This block ends a drone's arm, carries a motor above and one below, and keeps their controllers dry. Measure from where the rotor axis crosses the arm's, x outward and z up. The arm tube, 50 mm outside and 46 inside, enters from −x; a 4 mm rubber disc in a 36 mm bore seals its end. Each motor has a 40 mm pilot, four M5 screws on a 50 mm circle at 45 degrees to x, and a centre screw standing 6.4 mm below its foot. Its plug, 21 × 9 mm with corners rounded by 3 mm, passes through 38.5 mm out, 26 degrees from x, toward +y above and −y below. A round-ended rubber liner, 24 × 12 mm with its long side across the radius, follows the plug and seals the way round the leads. Controllers, 86 × 30 mm, sit at both sides under covers with M3 screws at x −50.5 and 46.5, 19 mm above and below the axis. A cap closes the outer end; its lips need a 72 × 64 mm opening and side M3 screws at x 44, height ±27.5. Lift is 655 N. We need 400 a year.

Two motor faces must be parallel to each other and to the tube's bore, so I mill the block from 6061 billet on all six sides.

The tube's seat is 50.4 mm in diameter and 61.5 mm deep, which leaves an even gap for epoxy. An M5 screw from above and one from below peg the tube's wall and reach only 1 mm into its bore, which stays free for the leads.

The block is 80 mm high. Under each motor a 7 mm recess takes the pilot and clears the centre screw by 0.6 mm, with 7.8 mm of metal left above the tube's seat. The controllers' bays are 15 mm deep and leave 3.8 mm beside it.

The bays open into a room behind the cap, 72 × 64 mm and 30 mm deep, with a lower niche 10 mm deeper for the controllers' sockets. So every plug can be pulled from the open end. Eight M3 threads open into this room: the cap's four, which must reach its lips, and the covers' four at x 46.5, whose holes are drilled 8.5 mm deep and break through the 8 mm wall. All eight screws must be set in threadlocker, or water creeps in along them. The windows for the motors' plugs are 23 × 11 mm, 2 mm longer and wider than the plug; their round ends clear its corners by 0.4 mm.

The model, in CadQuery:

```python
"""Pod block."""

import math
import cadquery as cq

TAP_DRILL = {3: 2.5, 4: 3.3, 5: 4.2, 6: 5, 8: 6.8, 10: 8.5}
PITCH = {3: 0.5, 4: 0.7, 5: 0.8, 6: 1, 8: 1.25, 10: 1.5}
LEAD_IN = 0.5  # chamfer on bores and spigots
TUBE_GAP = 0.4  # on the diameter, round drawn tube, which strays by 0.3; glass beads in the epoxy keep the gap even
FERRULE_BORE = 36
ARM_D = 50
BLOCK_IN, BLOCK_OUT, BLOCK_W, BLOCK_H, BLOCK_ROUND = -56, 52, 88, 80, 12
TUBE_SEAT_END, BLOCK_PORT = 5.5, FERRULE_BORE
ROOM_IN, ROOM_W, ROOM_H, ROOM_ROUND = 22, 72, 64, 8  # wiring room behind the cap
NICHE_IN, NICHE_H = 12, 44  # the deeper part of the room takes the controllers' sockets
PEG_X = -36
PEG_SINK = 6
PILOT_D, PILOT_DEEP = 40, 7
FOOT_PCD, FOOT_TAP, HEAD_ROOM = 50, 12, 9.5  # four M5 hold a motor
LEAD_R = 38.5
LEAD_ANGLE = 26
LEAD_WINDOW = (11, 23)
HOUSING_X = -2
HOUSING_SCREW, HOUSING_TAP = (48.5, 19), 7
ESC_BAY = (88, 32)
ESC_BAY_ROUND = 5
ESC_BAY_Y = 29
CAP_SCREW, CAP_SCREW_SINK, CAP_SCREW_SEAT = (44, 27.5), 3, 6.2


def sin(degrees):
    return math.sin(math.radians(degrees))


def cos(degrees):
    return math.cos(math.radians(degrees))


def polar(r, degrees):
    return r * cos(degrees), r * sin(degrees)


def four(x, y):
    return [(x, y), (-x, y), (-x, -y), (x, -y)]


FOOT_SCREWS = [polar(FOOT_PCD / 2, 45 + 90 * k) for k in range(4)]


def tapped(body, points, size, deep):
    """Cut blind tapped holes under the workplane: the thread, and three pitches of drilled hole."""
    return (
        body.pushPoints(points)
        .circle(size / 2)
        .cutBlind(-deep)
        .pushPoints(points)
        .circle(TAP_DRILL[size] / 2)
        .cutBlind(-(deep + 3 * PITCH[size]))
    )


def rounded_bar(start, end, width, height, radius):
    """A bar along x with rounded long edges."""
    return (
        cq.Workplane(origin=(start, 0, 0))
        .box(end - start, width, height, centered=(False, True, True))
        .edges("|X")
        .fillet(radius)
    )


HOUSING_SCREWS = [(HOUSING_X + x, y) for x, y in four(*HOUSING_SCREW)]
CAP_SCREWS = [(CAP_SCREW[0], y * CAP_SCREW[1]) for y in (1, -1)]
LEAD_WAY = polar(LEAD_R, LEAD_ANGLE)

block = (
    rounded_bar(BLOCK_IN, BLOCK_OUT, BLOCK_W, BLOCK_H, BLOCK_ROUND)
    .copyWorkplane(cq.Workplane("YZ", origin=(BLOCK_IN, 0, 0)))
    .circle(BLOCK_PORT / 2)
    .cutBlind(BLOCK_OUT - BLOCK_IN)
    .moveTo(0, 0)
    .circle((ARM_D + TUBE_GAP) / 2)
    .cutBlind(TUBE_SEAT_END - BLOCK_IN)
    .faces("<X")
    .edges(cq.selectors.RadiusNthSelector(-1))
    .chamfer(LEAD_IN)
    .cut(rounded_bar(ROOM_IN, BLOCK_OUT, ROOM_W, ROOM_H, ROOM_ROUND))
    .cut(rounded_bar(NICHE_IN, ROOM_IN, ROOM_W, NICHE_H, ROOM_ROUND))
)

for side in (1, -1):  # a motor's seat
    face = cq.Plane(origin=(0, 0, side * BLOCK_H / 2), xDir=(1, 0, 0), normal=(0, 0, side))
    block = (
        block.copyWorkplane(cq.Workplane(face))
        .circle(PILOT_D / 2)
        .cutBlind(-PILOT_DEEP)
    )
    block = tapped(block, FOOT_SCREWS, 5, FOOT_TAP)
    block = (
        block.pushPoints([(PEG_X, 0)])
        .cboreHole(5, HEAD_ROOM, PEG_SINK, depth=BLOCK_H / 2)  # M5
        .pushPoints([LEAD_WAY])
        .slot2D(LEAD_WINDOW[1], LEAD_WINDOW[0], LEAD_ANGLE + 90)
        .cutBlind((ROOM_H - BLOCK_H) / 2)
        .pushPoints([LEAD_WAY])  # lead-in for the liner
        .slot2D(LEAD_WINDOW[1] + 2 * LEAD_IN, LEAD_WINDOW[0] + 2 * LEAD_IN, LEAD_ANGLE + 90)
        .cutBlind(-LEAD_IN, taper=45)
    )

for side in (1, -1):  # a controller's bay
    bay = (
        cq.Workplane(origin=(HOUSING_X, side * (ESC_BAY_Y + BLOCK_W / 2) / 2, 0))
        .box(ESC_BAY[0], BLOCK_W / 2 - ESC_BAY_Y, ESC_BAY[1])
        .edges("|Y")
        .fillet(ESC_BAY_ROUND)
    )
    face = cq.Plane(origin=(0, side * BLOCK_W / 2, 0), xDir=(1, 0, 0), normal=(0, side, 0))
    block = block.cut(bay).copyWorkplane(cq.Workplane(face))
    block = tapped(block, HOUSING_SCREWS, 3, HOUSING_TAP)
    block = block.pushPoints(CAP_SCREWS).cboreHole(3, CAP_SCREW_SEAT, CAP_SCREW_SINK, depth=12)  # M3

result = block
```
